Service people need quick access to the electronics in the vehicle's flank, with gloves on and without tools. Design the door.

The opening is 596 wide and 393 high; measure from the middle of its lower edge. The skirt below can carry the door's weight, and its outer face lies 2 mm outside the magnets' faces. The door should be flush with it. Four pot magnets of 40 N hold the door, at ±270 mm, 38 and 278 mm up. A safety switch at +270, 98 mm up, must detect the door; it senses steel within 5 mm and sits 3 mm behind the magnets' plane.

At each end, 208 mm up, a separate cup closes the hand-hold from behind. Its hollow is 38 high and reaches 31 mm in from the door's end.

Edges must be safe for gloves. Our deburring drum takes parts up to 300 mm. 120 a year.

Magnets and switch both need steel, which rules out aluminium. DC01 sheet, 2 mm thick, folds well, takes paint, and brings the outside flush with the skirt.

The door is 592 × 391 mm, so a narrow gap stays at the ends and the top. Its upper and lower edges are folded inward, 16 mm deep overall. They stiffen the panel, and the lower fold gives it a broad foot on the skirt. It weighs about 3.9 kg. The skirt bears that, so the magnets' 160 N only have to keep the door shut.

Each end has a notch, 17 deep and 38 high. Fingers go in there and hook about 14 mm behind the sheet, into the cup.

The blank is laser-cut and bent. It is too long for the drum, so both ends, the notches and the long free edges of the folds get a milled 0.3 mm chamfer before painting. A hand closes round the folds when it carries the door.

CAD program (CadQuery, mm):

```python
"""Door, in its place on the vehicle: the origin is on the floor under the vehicle's middle, and z points up.
The middle of the opening's lower edge is at x = 0, z = 452, and the door's outer face at y = -260."""

import cadquery as cq

HALF_WIDTH = 260
BELT_Z = 452
SEAM_Z = 845
SEAM = 2
DOOR_HALF = 296
DOOR_T = 2
GRIP_Z = 660
GRIP_W = 17
GRIP_H = 38


def rounded_block(y, z, r):
    """A block over the door's full width, with its two outer edges rounded."""
    return (
        cq.Workplane("YZ", origin=(0, sum(y) / 2, sum(z) / 2))
        .rect(y[1] - y[0], z[1] - z[0])
        .extrude(DOOR_HALF, both=True)
        .edges("|X and <Y")
        .fillet(r)
    )


def side_panel(z0, z1):
    y, inner = -HALF_WIDTH, -HALF_WIDTH + 16
    outside = rounded_block((y, inner), (z0, z1), 2 * DOOR_T)
    inside = rounded_block((y + DOOR_T, inner), (z0 + DOOR_T, z1 - DOOR_T), DOOR_T)
    return outside.cut(inside)


# finger notches
notches = (
    cq.Workplane("XZ")
    .pushPoints([(-DOOR_HALF, GRIP_Z), (DOOR_HALF, GRIP_Z)])
    .rect(2 * GRIP_W, GRIP_H)
    .extrude(HALF_WIDTH + 1)
    .edges("|Y")
    .fillet(3)
)

door = side_panel(BELT_Z, SEAM_Z - SEAM).cut(notches)

result = door
```
